Inside a robot's wrist, one shaft takes drive from a mitre gear and passes it to the tool axis. Positions are in mm along the shaft from the point where the mitre gears' axes cross.

- Mitre gear: bore 12 with a 4 mm keyway, nose at 14.5, back on a shim that ends at 28. It must be drawn tight onto that shim.
- Two ball bearings, 20 × 47 × 14, at 28 to 42 and 70 to 84, with a spacer between their inner rings.
- Driven gear: 63 teeth, module 1.5, 20°, at 96 to 108, its axis 61.5 away. A reducer's back lies at 113.
- The shaft enters through a 38 mm hole, gear end first.
- Peak torque 10.8 N m, up to 3,500 rpm, in grease.
- Needed: 800 a year.

The centre distance settles the tooth count: 2 × 61.5 / 1.5 − 63 = 19. A pinion that small is best cut on the shaft itself. Its tip is 31.5 mm across and passes the 38 mm hole.

At peak the teeth carry 10.8 / 0.01425 = 760 N. I use 16MnCr5, turned, hobbed and carburised, with the seats ground afterwards.

Between bearing and teeth is a 24 mm collar. It lies below the 24.75 mm tooth root, so the hob runs out over it freely. Alone it would be too low a shoulder for the bearing at 84: a 0.5 mm chamfer would leave a face 23 mm across, and a 20 × 47 × 14 bearing needs about 25.6. So the collar grows to 26 mm from 84 to 87, with its edges broken by only 0.2 mm, which leaves a face of 25.6; a 63 mm hob that stops at 96 reaches back to 90 at that diameter, and clears it.

The other end steps down to 12 mm with a key seat and an M4 thread. One screw there draws gear, shim, both inner rings and spacer against the shoulder. The shaft's nose stands 0.2 mm inside the gear's, so the screw clamps the gear and not the shaft.

The part in build123d (millimetres):

```python
"""J6 pinion shaft."""

import math
from collections import namedtuple
from build123d import *

SLIP = 0.02  # off the diameter of the mitre gear's seat
TIGHT = 0.01  # on the diameter of the bearings' pressed seat
LEAD = 0.5  # lead-in chamfer
PITCH = {3: 0.5, 4: 0.7, 5: 0.8, 6: 1, 8: 1.25, 10: 1.5, 12: 1.75, 16: 2, 20: 2.5}
DRILL_POINT = 140
Reducer = namedtuple("Reducer", "label ratio kg length carrier barrel flange flange_z nose race case_screws out_screws bore grease")
REDUCER = dict(
    J1=Reducer("hollow cycloidal reducer RV-200C, 1960 N m", 34.86, 56, 100, 118, 140, 173.5, (30, 56), 8, 10, (16, 12, 158), (12, 16, 88), 58, (8, 100)),
    J2=Reducer("cycloidal reducer RV-380N, 3724 N m", 162, 44, 125, 105, 122, 147.5, (33, 63), 8, 10, (24, 12, 135), (12, 16, 75), 26, (8, 42)),
    J3=Reducer("cycloidal reducer, 2450 N m", 141, 32, 115, 95, 111, 133, (34, 56), 8, 7.5, (24, 10, 122), (16, 12, 72), 26, (8, 42)),
    J4=Reducer("hollow cycloidal reducer, 600 N m", 32.54, 15, 80, 75, 88, 109, (29, 47), 8, 7.5, (12, 8, 99), (12, 10, 55), 40, (6, 60)),
    J5=Reducer("cycloidal reducer RV-60N, 600 N m", 41, 8.9, 60, 62.5, 74, 92, (12, 26), 5, 5, (16, 8, 83), (12, 8, 44), 16, None),
    J6=Reducer("hollow cycloidal reducer, 300 N m", 21, 5.6, 56, 60, 70, 83, (12, 22), 5, 5, (16, 6, 76.5), (12, 8, 49), 40, (5, 50)))
Stage = namedtuple("Stage", "module pinion wheel width")
J5_GEARS = Stage(2, 17, 59, 14)
J6_GEARS = Stage(1.5, 19, 63, 12)
BACKLASH = 0.1
GEAR_GAP = 5
MITRE_BORE = 12
MITRE_NOSE, MITRE_BACK = 14.5, 28  # from the apex to the gear's nose, and to the face that its shim lies on
SMALL_KEY = (4, 1.5, 12)
COLLAR = 3
GEAR_FACE = -124
J6_FACE = 169
WAY = {"+x": Vector(1, 0, 0), "-x": Vector(-1, 0, 0), "+y": Vector(0, 1, 0), "-y": Vector(0, -1, 0), "+z": Vector(0, 0, 1), "-z": Vector(0, 0, -1)}
CUT = Mode.SUBTRACT


def polar(r, angle):
    return r * math.cos(math.radians(angle)), r * math.sin(math.radians(angle))


def point(axis, across, along):
    """A point from its place along an axis and its other two coordinates."""
    k = "xyz".index(axis)
    return Vector(*across[:k], along, *across[k:])


def facing(origin, way, toward=None, turn=0):
    """The place whose z points that way and whose x points toward another."""
    toward = toward or ("+y" if way[1] == "x" else "+x")
    return Location(Plane(origin, x_dir=WAY[toward], z_dir=WAY[way])) * Rot(0, 0, turn)


def rect(u0, u1, v0, v1, r=0):
    return [(u0, v0, r), (u1, v0, r), (u1, v1, r), (u0, v1, r)]


def path(points, closed=True):
    """Lines through (u, v) or (u, v, corner radius)."""
    spots, runs = [Vector(p[0], p[1]) for p in points], []
    for k, p in enumerate(points):
        here, r = spots[k], p[2] if len(p) > 2 else 0
        if not r:
            runs.append([here])
            continue
        a, b = (spots[k - 1] - here).normalized(), (spots[(k + 1) % len(spots)] - here).normalized()
        half = math.acos(a.dot(b)) / 2
        runs.append([here + a * (r / math.tan(half)), here + (a + b).normalized() * (r / math.sin(half) - r), here + b * (r / math.tan(half))])
    edges = []
    for k, run in enumerate(runs):
        if len(run) == 3:
            edges.append(Edge.make_three_point_arc(*run))
        ahead = runs[(k + 1) % len(runs)][0]
        if (closed or k + 1 < len(runs)) and (ahead - run[-1]).length > 1e-6:
            edges.append(Edge.make_line(run[-1], ahead))
    return Wire(edges)


def teeth(module, count):
    """An involute spur outline of 20 degrees, with a tooth on the first axis."""
    pitch = module * count / 2
    base, tip, root = pitch * math.cos(math.radians(20)), pitch + module, pitch - 1.25 * module

    def half(r):
        roll = [math.tan(a) - a for a in (math.radians(20), math.acos(min(base / r, 1)))]
        return math.degrees((math.pi * module / 2 - BACKLASH) / (2 * pitch) + roll[0] - roll[1])

    low = max(base, root)
    flank, edges = (low, (low + tip) / 2, tip), []
    for k in range(count):
        mid = 360 * k / count
        for side in (-1, 1):
            edges.append(Edge.make_three_point_arc(*(polar(r, mid + side * half(r)) for r in flank)))
            if low > root:
                edges.append(Edge.make_line(polar(root, mid + side * half(low)), polar(low, mid + side * half(low))))
        edges.append(Edge.make_line(polar(tip, mid - half(tip)), polar(tip, mid + half(tip))))
        edges.append(Edge.make_line(polar(root, mid + half(low)), polar(root, mid + 360 / count - half(low))))
    return Wire(edges)


def tip_radius(module, count):
    return module * (count + 2) / 2


def slab(axis, outline, a, b, mode=Mode.ADD, edge=0, draft=0):
    """Extrudes an outline along an axis from a to b; edge rounds the rim at b, and draft narrows it."""
    plane = {"x": Plane.YZ.offset(a), "y": Plane.XZ.offset(-a), "z": Plane.XY.offset(a)}[axis]
    sketch, way = plane * Face(outline if isinstance(outline, Wire) else path(outline)), point(axis, (0, 0), b - a)
    solid = extrude(sketch, abs(b - a), dir=way.normalized(), mode=Mode.PRIVATE).solid()
    if draft:
        solid = solid.draft(solid.faces().sort_by(Axis((0, 0, 0), way))[1:-1], Plane(plane.origin, z_dir=way), draft)
    add(solid.fillet(edge, solid.faces().sort_by(Axis((0, 0, 0), way))[-1].edges()) if edge else solid, mode=mode)


def turned(axis, profile, centre=(0, 0), mode=Mode.ADD):
    """Revolves a profile of (radius, place along the axis) or (radius, place, corner radius)."""
    origin, along, out = point(axis, centre, 0), WAY["+" + axis], WAY["-y" if axis == "x" else "-x"]
    revolve(Plane(origin, x_dir=out, z_dir=out.cross(along)) * Face(path(profile)), Axis(origin, along), mode=mode)


def steps(start, *lands, inside=False):
    """One side of a turned profile from lands (radius, end) or (radius, end, chamfer), with a chamfer on each proud corner."""
    out, sign = [], -1 if inside else 1
    for k, (r, end, *edge) in enumerate(lands):
        lead = edge[0] if edge else LEAD
        for z, other, way in ((start, k - 1, 1), (end, k + 1, -1)):
            proud = not 0 <= other < len(lands) or sign * (r - lands[other][0]) > LEAD
            out += [(r - sign * lead, z), (r, z + way * lead)][::way] if proud else [(r, z)]
        start = end
    return out


Profile = namedtuple("Profile", "outside inside", defaults=[()])


def blank(profile):
    """Revolves a lathe profile about z."""
    turned("z", [*profile.outside, *(profile.inside[::-1] or [(0, profile.outside[-1][1]), (0, profile.outside[0][1])])])


def cut_teeth(module, count, a, b):
    gaps = Face(Wire.make_circle(tip_radius(module, count) + 1), [teeth(module, count)])
    extrude(Plane.XY.offset(a) * gaps, b - a, dir=(0, 0, 1), mode=CUT)


Drilled = namedtuple("Drilled", "name way at d depth")
Tapped = namedtuple("Tapped", "name way at d depth fine", defaults=[0])  # fine: the pitch, if it isn't coarse
Bored = namedtuple("Bored", "name way at d depth")  # H7, flat-bottomed, with a lead-in
Sunk = namedtuple("Sunk", "name way at d height")  # counterbore or spot face
Faced = namedtuple("Faced", "name way at width length height")
Flank = namedtuple("Flank", "name way at along length width height")  # a slot with round ends
Rounded = namedtuple("Rounded", "name way at d radius")  # the rounded mouth of a bore
Undercut = namedtuple("Undercut", "name way at outer height bore")  # a groove in a bore of that radius, or a face behind it


def pitch_of(cut):
    return cut.fine or PITCH[cut.d]


def cutter_profile(cut):
    """The half section that a round feature takes out."""
    if isinstance(cut, (Drilled, Tapped)):
        tapped = isinstance(cut, Tapped)
        r, depth = (cut.d - pitch_of(cut)) / 2 if tapped else cut.d / 2, cut.depth + (3 * pitch_of(cut) if tapped else 0)
        thread = [(r, -cut.depth), (cut.d / 2, -cut.depth)] if tapped else []
        return [(0, -depth - r / math.tan(math.radians(DRILL_POINT / 2))), (r, -depth), *thread, (cut.d / 2, 1), (0, 1)]
    if isinstance(cut, Bored):
        return [(0, -cut.depth), (cut.d / 2, -cut.depth), (cut.d / 2, -LEAD), (cut.d / 2 + LEAD, 0), (0, 0)]
    if isinstance(cut, Sunk):
        return rect(0, cut.d / 2, 0, cut.height)
    if isinstance(cut, Rounded):
        return [(0, -cut.radius), (cut.d / 2, -cut.radius), (cut.d / 2, 0, cut.radius), (cut.d / 2 + cut.radius, 0), (cut.d / 2 + cut.radius, 1), (0, 1)]
    if isinstance(cut, Undercut):
        return rect(0, cut.outer, -cut.height, 0)
    if cut.mouth:
        return [(cut.inner, 0), (cut.outer, 0), (cut.outer, cut.mouth - 2 * LEAD), (cut.outer + 2 * LEAD, cut.mouth), (cut.outer, cut.mouth), (cut.outer, cut.height), (cut.inner, cut.height)]
    return rect(cut.inner, cut.outer, 0, cut.height)


def machine(cuts):
    """Takes machined features out of the piece being built."""
    tools = []
    for cut in cuts:
        if isinstance(cut, Faced):
            tool = Solid.extrude(Face(path(rect(-cut.width / 2, cut.width / 2, -cut.length / 2, cut.length / 2, 10))), (0, 0, cut.height))
        elif isinstance(cut, Flank):
            tool = Solid.extrude(Face(path(rect(-cut.length / 2, cut.length / 2, -cut.width / 2, cut.width / 2, cut.width / 2))), (0, 0, cut.height))
        else:
            tool = Solid.revolve(Plane.XZ * Face(path(cutter_profile(cut))), 360, Axis.Z)
        tools += [facing(p, cut.way, cut.along if isinstance(cut, Flank) else None) * tool for p in cut.at]
    if tools:
        add(tools, mode=CUT)


R1, R2, R3, R4, R5, R6 = REDUCER.values()
J6_GEAR_X = J6_FACE - R6.length - GEAR_GAP
J6_SHOULDER = 84
BAND_R, BAND_L, BAND_EDGE = 13, 3, 0.2  # the collar's higher band, whose face the bearing's inner ring lies on: radius, length, chamfer
Shaft = namedtuple("Shaft", "profile keys pinion", defaults=[None])
WHEEL_HUB = (16, 7)
WHEEL_RECESS = (14, 4)
JOURNAL = 10 + TIGHT / 2
MITRE_SEAT = MITRE_BORE / 2 - SLIP / 2
SHAFT_NOSE = MITRE_NOSE + 0.2
MITRE_KEY, MITRE_THREAD = (SMALL_KEY, MITRE_BORE / 2, SHAFT_NOSE + 6.6), Tapped("end thread", "-z", [(0, 0, SHAFT_NOSE)], 4, 10)


def pinion_shaft(stage, shoulder, start):
    end = start + stage.width
    return Shaft(Profile(steps(SHAFT_NOSE, (MITRE_SEAT, MITRE_BACK + 0.2), (JOURNAL, shoulder), (BAND_R, shoulder + BAND_L, BAND_EDGE), (12, start), (tip_radius(stage.module, stage.pinion), end))), [MITRE_KEY], (stage, start, end))


WHEEL_Y = COLLAR - GEAR_FACE
J6_PINION_SHAFT = pinion_shaft(J6_GEARS, J6_SHOULDER, J6_GEAR_X - J6_GEARS.width)
WHEEL_SEAT = (WHEEL_Y - WHEEL_HUB[1], WHEEL_Y + J5_GEARS.width - WHEEL_RECESS[1])  # this and the next two lines serve a different shaft, and don't shape this one
WHEEL_NOSE = WHEEL_SEAT[1] - 0.2
WHEEL_THREAD = Tapped("end thread", "+z", [(0, 0, WHEEL_NOSE)], 6, 15)


def key_outline(key, play=0):
    return rect(-key[0] / 2, key[0] / 2, -key[2] / 2 - play, key[2] / 2 + play, key[0] / 2)


s = J6_PINION_SHAFT

with BuildPart() as piece:
    blank(s.profile)
    if s.pinion:
        cut_teeth(s.pinion[0].module, s.pinion[0].pinion, *s.pinion[1:])
    for key, r, middle in s.keys:
        slab("x", [(u, v + middle, c) for u, v, c in key_outline(key, 0.1)], r + key[1] - key[0], r + 1, CUT)
    machine([MITRE_THREAD if MITRE_KEY in s.keys else WHEEL_THREAD])

result = piece.part
```
